Design the rear wall of a robot's chassis tub. It also holds up the front of the battery box. Measure from the floor under the axle's middle, +y to the rear.

The tub's side walls are 266 mm apart inside, before a 0.07 mm powder coat. They end at y = 80 and have 4.5 mm holes at y = 65, z = 80 and 205. The tub's floor lies at z = 57, and its upper lips' undersides at z = 232. The wall slides in from behind.

The battery box bolts on from the rear with M4 screws at x = ±115, z = 126 and 205. The castor under it can put a moment of 14 N·m on this joint. Two bundles of leads, up to 13.5 mm across, pass at x = ±55, z = 216, and must not chafe. Nuts can't be held by hand. Yearly need: four.

A flat wall with a flange at each side is enough, so it is laser-cut from 2 mm 5052 aluminium, bent twice and powder-coated. If the box's screws took the whole 14 N·m, their 79 mm spacing would give 177 N, or about 90 N a screw. They sit less than 18 mm from the flanges, where the sheet is stiffest.

The wall is 265.4 mm wide. Four coated faces take 0.28 mm of the 0.6 mm play, so 0.3 mm remains to slide it in, and the side screws draw that up. The flanges reach 26 mm forward, past the side holes. Top and bottom each keep 2 mm from the tub.

All eight screw places get pressed-in M4 nuts. The leads pass 20 mm holes with rubber grommets of 15 mm bore, which clear the bundles.

The part in build123d (millimetres):

```python
"""Bulkhead."""

from build123d import *

FAR = 600  # length of cutting bodies
SHEET, PLATE = 2, 3
DECK_Z = 237
FLOOR_Z = 55
TUB_HALF = 135
TUB_BACK = 80
TUB_TOP = DECK_Z - PLATE
BULKHEAD_PORTS = [(-55, 216), (55, 216)]
BULKHEAD_PLAY = 0.3  # on each side, so that the bulkhead slides into the tub when both are coated
BULKHEAD_SCREWS = [(65, 80), (65, 205)]
BOX_FRONT_SCREWS = [(x, z) for x in (-115, 115) for z in (126, 205)]
CLINCH = {3: 4.2, 4: 5.4, 5: 6.4}  # holes for self-clinching nuts and standoffs
GROMMET_HOLE = 20


def fold(plane, *corners, t=SHEET):
    """The section of a sheet that lies to the left of these corners and is bent at a radius of one thickness."""
    points = [Vector(corner) for corner in corners]
    radii = [2 * t if (b - a).cross(c - b).Z > 0 else t for a, b, c in zip(points, points[1:], points[2:])]
    with BuildSketch(plane) as section:
        with BuildLine():
            FilletPolyline(points, radius=radii)
            offset(amount=t, side=Side.LEFT)
        make_face()
    return section.sketch


def pierce(plane, points, d, depth=FAR):
    """Round holes that reach this far to both sides of a plane."""
    with Locations(plane), Locations(points):
        Cylinder(d / 2, 2 * depth, mode=Mode.SUBTRACT)


INSIDE = TUB_HALF - SHEET

half, front, bottom, top = INSIDE - BULKHEAD_PLAY, BULKHEAD_SCREWS[0][0] - 11, FLOOR_Z + 2 * SHEET, TUB_TOP - 2 * SHEET
with BuildPart() as bulkhead:
    corners = (half, front), (half, TUB_BACK), (-half, TUB_BACK), (-half, front)
    extrude(fold(Plane.XY.offset(bottom), *corners), amount=top - bottom, dir=(0, 0, 1))
    pierce(Plane.YZ, BULKHEAD_SCREWS, CLINCH[4])
    pierce(Plane.XZ, BOX_FRONT_SCREWS, CLINCH[4])
    pierce(Plane.XZ, BULKHEAD_PORTS, GROMMET_HOLE)

result = bulkhead.part
```
